Connect a touchscreen to the column of a reception robot. Datum: the centre of the screen's VESA 100 pattern, on the plane where its four M4 standoffs end. "Down" runs along the leaning screen.

The column ends in two parallel steel cheeks, their outside faces 156 mm apart. Each has two M6 threads, open to the outside, 23.5 mm behind the datum plane, 35 mm below the centre and 13 mm above it. The cheeks' front edges stop 11 mm short of the plane.

The same part holds a lidar that looks down past the screen at the floor. Its mounting face lies 74 mm below the centre and faces up, with its middle 23.5 mm behind the plane. It has two M3 threads 44 mm apart, and a lead socket of 10 × 8 mm between them.

The screen weighs about 5 kg. Visitors push with 20 N, at worst 242 mm to one side. We build 120 a year, for indoor use.

Screen, cheeks and lidar ask for three directions of face, and one folded sheet gives them all. It is 3 mm steel, laser-cut, bent and powder coated.

The web lies on the standoffs, with four 4.5 mm holes 100 mm apart and a 70 mm opening that saves about 90 g. Two legs, 35 mm deep and 130 mm high, straddle the cheeks with 0.5 mm to spare at each side. Their 6.6 mm holes take M6 screws from outside, where a dealer can reach them. A gap of 0.1 mm would be too little: the coat takes about 0.08 mm at each side, and two bends can stray by 0.5 mm across this width, so the legs might not go over the cheeks. The inside width is therefore 157 mm, which at worst leaves 1 - 0.16 - 0.5 = 0.3 mm in all; the M6 screws then draw the legs onto the cheeks.

A 64 mm wide tongue runs down from the web and folds back under it for the lidar. It has two 3.4 mm holes, and a 14 mm hole for the plug.

A push at the screen's side twists the mount by 20 × 0.242 = 4.8 N m, or 30 N at each leg, and adds 10 N directly. In the web, at the screen's screws, that is 40 × 30/181 mm³ = 7 MPa.

The part in CadQuery (millimetres):

```python
"""Screen mount. x runs across the screen, y up it and z out of its front; the brief's datum lies at (0, 135, -46.5)."""

import cadquery as cq

SCREEN_D = 45.5
CLEAR = {3: 3.4, 4: 4.5, 5: 5.5, 6: 6.6, 8: 8.4, 10: 11}  # clearance holes
RANGE_SENSOR = (68, 34, 28)
RANGE_PITCH = 44
RANGE_WAY = 14
TUBE = 25
TUBE_X = 62.5
CHEEK_T = 3
CHEEK_X = TUBE_X + TUBE / 2
PANEL = (452, 263, 11.5)
VESA = 100
VESA_Y = 135
VESA_RISE = 35
MOUNT_T, MOUNT_H, MOUNT_DEEP, MOUNT_SCREWS, MOUNT_SCREW_Z = 3, 130, 36, (100, 148), -70
MOUNT_X = CHEEK_X + CHEEK_T + 0.5  # room for the coat, and for what the two bends stray
LIP_W, LIP_Y, LIP_Z = 64, 61, -70  # the lip is the tongue's folded end; it holds the lidar, which looks down past the screen's lower edge


def bent(size, origin, centered, bends):
    """A block that stands on `origin`, with these upper edges rounded: (selector, radius)."""
    selector, radius = bends
    return cq.Workplane("XY", origin=origin).box(*size, centered=centered).edges(selector).fillet(radius)


x, web = MOUNT_X + MOUNT_T / 2, -PANEL[2] - VESA_RISE - MOUNT_T / 2
front = web + MOUNT_T / 2

# web and cheeks, bent with an inside radius of one thickness
back = -SCREEN_D - MOUNT_DEEP
deep = front - back
middle = (True, True, False)
channel = (
    bent((2 * x + MOUNT_T, MOUNT_H, deep), (0, VESA_Y, back), middle, ("|Y and >Z", 2 * MOUNT_T))
    .cut(bent((2 * x - MOUNT_T, MOUNT_H, deep - MOUNT_T), (0, VESA_Y, back), middle, ("|Y and >Z", MOUNT_T)))
    .edges("|X and <Z")
    .fillet(6)
)

# tongue and lip
lip_end = LIP_Z - RANGE_SENSOR[1] / 2
lip_deep = front - lip_end
reach = VESA_Y - LIP_Y
upward = (True, False, False)
tongue = (
    bent((LIP_W, reach, lip_deep), (0, LIP_Y, lip_end), upward, ("|X and >Z and <Y", 2 * MOUNT_T))
    .cut(
        bent(
            (LIP_W, reach - MOUNT_T, lip_deep - MOUNT_T),
            (0, LIP_Y + MOUNT_T, lip_end),
            upward,
            ("|X and >Z and <Y", MOUNT_T),
        )
    )
    .edges("|Y and <Z")
    .fillet(6)
)

lip_holes = (
    cq.Workplane("XZ", origin=(0, LIP_Y, LIP_Z))
    .circle(RANGE_WAY / 2)
    .pushPoints([(-RANGE_PITCH / 2, 0), (RANGE_PITCH / 2, 0)])
    .circle(CLEAR[3] / 2)
    .extrude(MOUNT_T, both=True)
)
web_holes = (
    cq.Workplane("XY", origin=(0, VESA_Y, web))
    .circle(70 / 2)
    .rarray(VESA, VESA, 2, 2)
    .circle(CLEAR[4] / 2)
    .extrude(MOUNT_T, both=True)
)
screw_holes = (
    cq.Workplane("YZ")
    .pushPoints([(y, MOUNT_SCREW_Z) for y in MOUNT_SCREWS])
    .circle(CLEAR[6] / 2)
    .extrude(2 * x, both=True)
)

result = channel.union(tongue).cut(lip_holes).cut(web_holes).cut(screw_holes)
```
